A greased worm gear case has an open bore at each end. This part closes one end, carries the output shaft's bearing and centres a frame plate on the outside.

Distances are from the case's end face:
- Case bore 55 mm; four M4 threads on a 33 mm radius, 90° apart.
- Ball bearing 8 × 16 × 5, from 0.5 mm outside the face to 4.5 mm inside. It slides into its seat and needs 0.05 mm of end play.
- The frame plate bears 2 mm outside the face and has an 18 mm hole. The thinnest plate is 1.5 mm.
- A turning shaft collar starts 7.5 mm inside.
- Radial bearing load up to 500 N.
- The shaft must run true to the bore.
- Needed: 16 a year.

Three diameters must share one axis here: the case spigot, the bearing seat and the plate's pilot. I mill the lid from 6061-T6, and cut spigot and seat in one set-up so that the shaft runs true to the case.

The flange is 2 mm thick, with four ears for the M4 screws. A 54.98 mm spigot enters the case by 2.5 mm. Between the spigot and the bearing boss the metal is pocketed down to a 1.5 mm web to save weight.

The boss leaves 2.5 mm of wall round the 16 mm seat and ends 3 mm short of the turning collar. The seat is 5.05 mm deep, which gives the end play. A ledge with a 13 mm opening stops the outer ring and leaves the inner ring free.

Outside, a 17.98 mm pilot stands 1.4 mm high. It centres the frame plate without showing through the 1.5 mm one.

CAD program (CadQuery, mm):

```python
"""Crank lid. The flange's outer face is z = 0 and the case's end face z = 2; spigot and bearing seat point to +Z, into the case."""

import math
import cadquery as cq

END_PLAY = 0.1  # on each side of a wheel, and of a shaft in all
BEARINGS = {"688": (8, 16, 5, 10.6), "6901": (12, 24, 6, 15.8), "6801": (12, 21, 5, 14.9)}  # bore, outside, width, inner ring
OUTPUT_BEARING = {"crank": "688", "pitch": "6901"}
CASE_R = 29.5
CASE_BORE = 55
CASE_BLEND = 5.5
CASE_SCREW_R = 33
LID_T, LID_WEB, LID_EAR_R, LID_SPIGOT, LID_LIP, LID_WALL = 2, 1.5, 4.5, 2.5, 1.5, 2.5
LID_PILOT = (18, 1.4)  # on the crank lids, for the side plates
CHAMFER = 0.4
SLIDE = 0.02  # clearance of sliding seats, off the shaft
CLEAR = {3: 3.4, 4: 4.5, 5: 5.5}


def inside_corner(edge):
    """Whether an upright edge is one at which the outline turns inward, where an ear meets the round flange."""
    c = edge.Center()
    return abs(math.hypot(c.x, c.y) - CASE_R) < 1e-3


def lid_flange():
    ears = cq.Workplane("XY").polarArray(CASE_SCREW_R, 0, 360, 4).circle(LID_EAR_R).extrude(LID_T)
    flange = cq.Workplane("XY").circle(CASE_R).extrude(LID_T).union(ears)
    return flange.edges("|Z").filter(inside_corner).fillet(CASE_BLEND)


kind = "crank"

_, outside, width, _ = BEARINGS[OUTPUT_BEARING[kind]]
top, spigot = LID_LIP + width, CASE_BORE - SLIDE
pilot = LID_PILOT[0] - SLIDE

spigot_body = cq.Workplane("XY").circle(spigot / 2).extrude(LID_T + LID_SPIGOT).faces(">Z").edges().chamfer(CHAMFER)
pocket = cq.Workplane("XY", origin=(0, 0, LID_WEB)).circle(CASE_BORE / 2 - 2).extrude(top)
seat = cq.Workplane("XY").circle(outside / 2 + LID_WALL).extrude(top)
pilot_body = cq.Workplane("XY").circle(pilot / 2).extrude(-LID_PILOT[1]).faces("<Z").edges().chamfer(0.3)

lid = lid_flange().union(spigot_body).cut(pocket).union(seat).union(pilot_body)
lid = (
    lid.faces(">Z")
    .workplane(origin=(0, 0, top))
    .cboreHole(outside - 3, outside, width + END_PLAY / 2)
    .polarArray(CASE_SCREW_R, 0, 360, 4)
    .hole(CLEAR[4])
)
lid = lid.faces(">Z").edges(cq.selectors.RadiusNthSelector(0)).chamfer(CHAMFER)

result = lid
```
